This is the fixed half of a drone's direct-drive rotor motor. Datum: foot z = 0, z toward the propeller, in mm.

- Support: flat face with a 34.95 pilot, 2 high, and M6 screws from below at (±21, ±12).
- Two bearings, 17 × 35 × 10, start at z = 10 and 48. The upper one takes the lift. The lower one must find its own place as the shaft nut is tightened.
- Bought stator: bore 44, lower end at z = 20, windings out to 130 across.
- Turning bell: 145 across, lower edge at z = 16. The shaft's flange starts at z = 65.
- Three 6 mm leads rise to the windings at radius 55.
- Lift, away from the foot or toward it: 220 N in hover, 550 N peak. Torque: 40 N·m peak.
- Cooling air must enter from below. Outdoors.
- 480 a year.

Bearings, stator and pilot share one axis, so the base is turned from 6061-T6, which also leads heat away from the windings.

A central tube, 44 mm outside, carries the stator and holds both bearings. The upper seat is 34.98 mm, a press fit, between a shoulder and a circlip groove that hold the lift either way. Aluminium outgrows the steel ring by 0.4 µm per kelvin, so the 0.02 mm press is gone some 50 K above room temperature; the ring is therefore pressed in with retaining compound, which keeps it from creeping when hot. The lower seat is 35.025 mm with 0.2 mm of end room, so that bearing slides until the nut is tight and is bonded there. The same bore fits over the pilot.

Below, a shallow dish spreads from a 66 mm foot to a 140 mm rim, which ends 2 mm under the bell. Twenty-four milled slots with 3 mm ribs let in air and the leads. The stator stands on the hub, so the dish round it is thinned. Four M6 threads, 13 mm deep, take the torque at about 410 N each.

The part in CadQuery (millimetres):

```python
"""Motor base."""

import math
import cadquery as cq

PITCH = {3: 0.5, 4: 0.7, 5: 0.8, 6: 1, 8: 1.25}
LEAD_IN = 0.5
MOTOR_SCREWS = [(sx * 21, sy * 12) for sx in (-1, 1) for sy in (-1, 1)]
BASE_D, BASE_FOOT_D, BASE_RIM_Z, BASE_H = 140, 66, 11, 14
BASE_SLOTS, BASE_SLOT_R, BASE_RIB, BASE_SLOT_CORNER = 24, (39, 66), 3, 2.8
BASE_HUB_D = 60
BASE_HUB_H = 20
STATOR_BORE = 44
BASE_RELIEF_D, BASE_RELIEF_Z = 92, 7  # the stator stands on the hub, so the dish round it is thinned
BEARING_D = 35
BEARING_W = 10
BEARING_ZS = (10, 48)
BEARING_LAND = 31
BEARING_SEAT, FLOATING_SEAT, BEARING_FLOAT = BEARING_D - 0.02, BEARING_D + 0.025, 0.2
CIRCLIP_GROOVE = 37
CIRCLIP_GROOVE_W = 1.6
CIRCLIP_LAND = 3


def drill(z, spots, d, depth):
    """Cutters for round holes that go up from that height."""
    return cq.Workplane("XY", origin=(0, 0, z)).pushPoints(spots).circle(d / 2).extrude(depth)


def tap(body, z, spots, m, depth):
    """Blind threads, with the core hole two pitches deeper."""
    return body.cut(drill(z, spots, m, depth)).cut(drill(z, spots, m - PITCH[m], depth + 2 * PITCH[m]))


BEARING_TOP = BEARING_ZS[1] + BEARING_W
BASE_TOP = BEARING_TOP + CIRCLIP_GROOVE_W + CIRCLIP_LAND
BASE_OUTSIDE = [
    (BASE_FOOT_D / 2, 0),
    (BASE_D / 2, BASE_RIM_Z),
    (BASE_D / 2, BASE_H),
    (BASE_HUB_D / 2, BASE_H),
    (BASE_HUB_D / 2, BASE_HUB_H),
    (STATOR_BORE / 2, BASE_HUB_H),
    (STATOR_BORE / 2, BASE_TOP - 1),
    (STATOR_BORE / 2 - 1, BASE_TOP),
]
LAND_Z = BEARING_ZS[0] + BEARING_W + BEARING_FLOAT
FIXED_BORE = [
    (BEARING_SEAT / 2 + LEAD_IN, BASE_TOP),
    (BEARING_SEAT / 2, BASE_TOP - LEAD_IN),
    (BEARING_SEAT / 2, BEARING_ZS[1]),
    (BEARING_LAND / 2, BEARING_ZS[1]),
]
FLOATING_BORE = [
    (FLOATING_SEAT / 2 + LEAD_IN, 0),
    (FLOATING_SEAT / 2, LEAD_IN),
    (FLOATING_SEAT / 2, LAND_Z),
    (BEARING_LAND / 2, LAND_Z),
]


def base_slot():
    """One cooling slot of the base, about X."""
    half = math.radians(180 / BASE_SLOTS)
    (r0, w0), (r1, w1) = [(r, r * math.tan(half) - BASE_RIB / 2 / math.cos(half)) for r in BASE_SLOT_R]
    return (
        cq.Workplane("XY")
        .polyline([(r0, -w0), (r1, -w1), (r1, w1), (r0, w0)])
        .close()
        .extrude(BASE_H)
        .edges("|Z")
        .fillet(BASE_SLOT_CORNER)
    )


base = (
    cq.Workplane("XZ")
    .polyline(BASE_OUTSIDE + FIXED_BORE + FLOATING_BORE[::-1])
    .close()
    .revolve(360, (0, 0, 0), (0, 1, 0))
)

relief = (
    cq.Workplane("XY", origin=(0, 0, BASE_RELIEF_Z))
    .circle(BASE_RELIEF_D / 2)
    .circle(BASE_HUB_D / 2)
    .extrude(BASE_H)
)
base = base.cut(relief)
base = base.cut(drill(BEARING_TOP, [(0, 0)], CIRCLIP_GROOVE, CIRCLIP_GROOVE_W))

slot = base_slot().val()
slots = cq.Workplane("XY").polarArray(0, 0, 360, BASE_SLOTS).eachpoint(lambda loc: slot.moved(loc))
base = base.cut(slots)

base = tap(base, 0, MOTOR_SCREWS, 6, 13)

result = base
```
